Design the downstream half of a 40 mm fan's body. z = 0 is the joint with the other half, and the outlet face is at 26.

- Outlet face: 40 square, four 3.5 holes on a 32 square, in a flange 5 thick for rubber mounts.
- Other half: 3.5 sockets, 4.5 deep, on the same square. Four hooks, 0.9 thick and 1.8 deep, stand 12.4 off the middle of each side, clockwise as seen from the outlet; their barbs point the same way and catch at 6.6.
- Rotor: four blades, tip radius 18.46 at z 7.8, rising to 18.61 at z 23; hub 23 wide. Keep the tip gap between 0.3 and 0.6.
- Motor: a brass tube, 7.6 wide, starts at z 2.5 and has a groove 1 wide near its foot. A 21 mm circuit board lies at z 5.2, with a 1.2 hole 8.9 from the axis to key it.
- Three 0.9 leads go from the board to the outside and join three more. All six leave past the outlet flange, on the right as seen from the outlet, 7.2 to 11.8 above the axis. Two more wires of 0.9 link the board with the other half's, across the joint.

The motor runs warm at 11,500 rpm. V0; 300,000 a year.

Duct, flange, struts and motor base come as one moulding in PBT-GF30 V0, which stays stiff when warm. It is moulded round the brass tube, whose groove locks it in. Slides form the outside between the flange and the joint.

The bore opens from radius 18.8 at 0.6°, in step with the blade tips, and keeps a gap of about 0.43.

The motor base is 1.5 thick and hangs on three struts, 4 deep. Two are 1.6 wide. The third is 4 wide and has a channel of 2 by 1.8 for the leads. A collar round the tube carries the board at z 5.2, a 1 mm pin keys it, and a window under its pads lets the leads through.

At the joint, four hollow pegs of 3.4 enter the 3.5 sockets. Corner blocks 6.5 deep take the hooks in grooves, with 0.1 of play so that they snap. The outlet flange is notched for the six leads.

The part in FreeCAD (millimetres):

```python
"""Outlet housing."""

from math import radians, tan

import FreeCAD as App
import Part
from FreeCAD import Vector

DRAFT = 0.6
SLOPE = tan(radians(DRAFT))
FAN, FAN_LENGTH, FAN_CORNER, FLANGE = 40, 56, 4, 5
HOLE_SQUARE, HOLE_D = 32, 3.5
JOINT_X = 2
OUTLET_LENGTH = FAN_LENGTH / 2 - JOINT_X
DUCT_R, BORE_R, DUCT_STEP = 20.7, 18.8, 0.3
OUTLET_BLOCK = (6.5, 11.8)
HOOK_AT, HOOK_T, HOOK_H, HOOK_BARB = 12.4, 0.9, 1.8, 0.35
PEG_D, PEG_H, PEG_BORE = HOLE_D - 0.1, 2.8, 1.5
OUTLET_BASE = 2.5
BASE_T = 1.5
STRUTS, STRUT_T, LEAD_ANGLE, LEAD_WAY = 3, 1.6, 25, (2, 1.8)  # their count shares no factor with the blades'
LEAD_NOTCH = (7.2, 11.8)  # above the axis, in the outlet flange
TUBE_D = 7.6
TUBE_LENGTH = 15
TUBE_KEY = (0.9, 1.9, 7.2)
BOARD_T = 0.8
BOARD_Z = 2.7
PAD_R = 8
PAD_PITCH = 1.8
BOARD_KEY = (-4.5, 7.7)
BOARD_KEY_D = 1
HUB_R = 11.5


def turned(profile):
    """Revolves the profile (r, z) about z."""
    points = [Vector(r, 0, z) for r, z in profile]
    face = Part.Face(Part.makePolygon(points + points[:1]))
    return face.revolve(Vector(0, 0, 0), Vector(0, 0, 1), 360)


def about_z(body, angle):
    return body.rotated(Vector(0, 0, 0), Vector(0, 0, 1), angle)


def four_ways(body):
    """The body and its three quarter turns about z."""
    return body.multiFuse([about_z(body, angle) for angle in (90, 180, 270)])


def at_holes(radius, height, z):
    """Four cylinders on the hole square, from z upward."""
    half = HOLE_SQUARE / 2
    return [Part.makeCylinder(radius, height, Vector(x, y, z)) for x in (-half, half) for y in (-half, half)]


def lead_notch(depth):
    block = Part.makeBox(10, LEAD_NOTCH[1] - LEAD_NOTCH[0], depth, Vector(FAN / 2 - 5, LEAD_NOTCH[0], -depth))
    return block.cut(Part.makeCylinder(DUCT_R + 0.02, depth, Vector(0, 0, -depth)))


def make_housing(length, base, corner, lead_angle, step):
    """z = 0 is the joint face; z runs toward the open end and y up."""
    depth, start = corner
    floor, flank = base + BASE_T, tan(radians(1.5)) * 7
    ring = turned([(BORE_R, 0), (27, 0), (27, depth - flank / 2), (BORE_R, depth + flank / 2)])
    quarter = Part.makeBox(FAN, FAN, length, Vector(0, start, 0))
    blocks = four_ways(quarter).common(ring)

    # Duct, end flange and corner blocks, trimmed to the square
    waist = [(DUCT_R - step, 0), (DUCT_R - step, depth - 0.2), (DUCT_R, depth)]
    square = Part.makeBox(FAN, FAN, length, Vector(-FAN / 2, -FAN / 2, 0))
    upright = [e for e in square.Edges if abs(e.tangentAt(e.FirstParameter).z) > 0.9]
    square = square.makeFillet(FAN_CORNER, upright)
    housing = (
        turned([(0, 0), *waist, (DUCT_R, length - FLANGE - flank / 2), (27, length - FLANGE + flank / 2), (27, length), (0, length)])
        .fuse(blocks)
        .common(square)
        .cut(turned([(0, 0), (BORE_R, 0), (BORE_R + SLOPE * length, length), (0, length)]))
    )
    for hole in at_holes(HOLE_D / 2, FLANGE + 0.5, length - FLANGE - 0.5):
        housing = housing.cut(hole)

    # Struts; the wide one carries the leads
    for k in range(STRUTS):
        w = STRUT_T / 2 if k else LEAD_WAY[0] / 2 + 1
        section = [(-w, 0), (w, 0), (w - 0.1, floor), (-w + 0.1, floor), (-w, 0)]
        outline = Part.makePolygon([Vector(HUB_R - 1, y, z) for y, z in section])
        strut = Part.Face(outline).extrude(Vector(BORE_R - HUB_R + 1.4, 0, 0))
        housing = housing.fuse(about_z(strut, lead_angle + k * 360 / STRUTS))

    # Motor base, moulded round the bearing tube; its seam lies within a strut
    motor_base = turned([(HUB_R - BASE_T, 0), (HUB_R, 0), (HUB_R - 0.1, floor), (5.3, floor), (5.2, base + BOARD_Z), (0, base + BOARD_Z), (0, base), (HUB_R - BASE_T - 0.1, base)])
    housing = housing.fuse(about_z(motor_base, lead_angle + 360 / STRUTS))
    housing = housing.cut(tube_outside().translated(Vector(0, 0, base)))

    # A pin keys the board, so that its pads lie over the window
    pin = Part.makeCylinder(BOARD_KEY_D / 2, BOARD_Z + BOARD_T - BASE_T, Vector(*BOARD_KEY, floor))
    window_x, window_y = 2 * PAD_PITCH + 0.3, 4 * PAD_PITCH
    window = Part.makeBox(
        window_x, window_y, floor,
        Vector(PAD_R - PAD_PITCH / 2 + 0.25 - window_x / 2, -window_y / 2, 0),
    )
    lead_way = Part.makeBox(20, *LEAD_WAY, Vector(PAD_R, -LEAD_WAY[0] / 2, 0))
    return (
        housing.fuse(about_z(pin, lead_angle))
        .cut(about_z(window, lead_angle))
        .cut(about_z(lead_way, lead_angle))
    )


def tube_outside():
    low, high, d = TUBE_KEY
    return turned([(0, 0), (TUBE_D / 2, 0), (TUBE_D / 2, low), (d / 2, low), (d / 2, high), (TUBE_D / 2, high), (TUBE_D / 2, TUBE_LENGTH), (0, TUBE_LENGTH)])


housing = make_housing(OUTLET_LENGTH, OUTLET_BASE, OUTLET_BLOCK, LEAD_ANGLE, DUCT_STEP)

# Hollow pegs that centre the inlet housing, and grooves for its hooks
housing = housing.multiFuse(at_holes(PEG_D / 2, PEG_H, -PEG_H))
reach = OUTLET_BLOCK[0] + 0.5
peg_bore = turned([(0, -reach), (PEG_BORE / 2 + 0.05, -reach), (PEG_BORE / 2 - 0.1, reach), (0, reach)])
for x in (-HOLE_SQUARE / 2, HOLE_SQUARE / 2):
    for y in (-HOLE_SQUARE / 2, HOLE_SQUARE / 2):
        housing = housing.cut(peg_bore.translated(Vector(x, y, 0)))

groove_w = HOOK_T + HOOK_BARB + 0.2
groove = Part.makeBox(
    groove_w, 3, OUTLET_BLOCK[0] + 0.5,
    Vector(HOOK_AT + HOOK_T / 2 + 0.05 - groove_w, FAN / 2 - HOOK_H - 0.1, 0),
)
housing = housing.cut(four_ways(groove))
housing = housing.cut(lead_notch(FLANGE + 1).translated(Vector(0, 0, OUTLET_LENGTH)))

result = housing.removeSplitter()
Part.show(result)
```
